The body of a field robot stands on a shallow tray, and this part is the upright side round one half of it; a second one closes the other half. Measured from the tray's centre at the underside of its floor, the floor is 510 × 710 mm with 47 mm corners and 3 mm thick, and the side joins its edge. Two frame pads, 60 mm long and 54 mm high with 5 mm corners, pass out through the long sides 130 mm from the centre and 39 mm up, and need 1 mm of play; a sponge ring round each pad, 6 mm wide and squeezed between the side and the frame outside, covers that gap. An M16 panel fitting sits in the middle of the short side, 39 mm up: a stop button in front, a breather behind. Rails lie 103 mm up, and the outer shell's inner face is 528 × 730 mm. The side carries no payload but must keep out mud and spray. The shop needs 60 a year.

The side has to close round the floor, let the pads through and stay tight. I make it from 2 mm 5052-H32, which bends well and welds to the floor.

One U-shaped strip covers half the tray: a full short side, two corners and half of each long side. The corners are rolled to 47 mm inside, so the strip lies against the floor's edge all the way and one weld seals it. Only two upright seams remain, in the middle of the long sides.

The strip is 102 mm high and ends 1 mm below the rails. Outside it measures 514 mm across, which leaves 7 mm to the shell for a seal.

The pad openings are 62 × 56 mm, the pad plus 1 mm all round. Both panel fittings have the same thread, so one 16.2 mm hole suits either, and front and rear are the same part. All openings are laser-cut in the flat.

CAD program (FreeCAD, mm):

```python
"""Tray wall. Half of the tray's side; the hole takes the red button in front and a vent plug behind. Heights count from the ground, 483 below the underside of the tray's floor."""

import FreeCAD as App
import Part
from FreeCAD import Vector

CROSS_Y = 130
CROSS_Z = 522
TRAY_X = 257
TRAY_Y = 357
TRAY_R = 49
TRAY_Z = 483
TRAY_TOP = 585
WALL_T = 2
BUTTON_Z = 522
BUTTON_HOLE = 16.2
TRAY_PLAY = 1
PAD = (60, 54, 5)


def tray_block(inset, z, height):
    """A block with the tray's two round front corners, inset from its outside."""
    block = Part.makeBox(2 * (TRAY_X - inset), TRAY_Y, height, Vector(-TRAY_X + inset, -TRAY_Y + inset, z))
    front = [e for e in block.Edges if e.BoundBox.ZLength > 1 and e.CenterOfMass.y < -TRAY_Y / 2]
    return block.makeFillet(TRAY_R - inset, front)


def round_pad(beyond):
    """The pad's outline, grown by beyond, right across the tray."""
    width, height = PAD[0] + 2 * beyond, PAD[1] + 2 * beyond
    length = 2 * (TRAY_X + WALL_T)
    pad = Part.makeBox(length, width, height, Vector(-length / 2, -CROSS_Y - width / 2, CROSS_Z - height / 2))
    return pad.makeFillet(PAD[2] + beyond, [e for e in pad.Edges if e.BoundBox.XLength > 1])


outside = tray_block(0, TRAY_Z, TRAY_TOP - TRAY_Z)
inside = tray_block(WALL_T, TRAY_Z - 1, TRAY_TOP - TRAY_Z + 2)
wall = outside.cut(inside)
wall = wall.cut(round_pad(TRAY_PLAY))  # the pads pass through
wall = wall.cut(Part.makeCylinder(BUTTON_HOLE / 2, 3 * WALL_T, Vector(0, -TRAY_Y - WALL_T, BUTTON_Z), Vector(0, 1, 0)))

result = wall
Part.show(result)
```
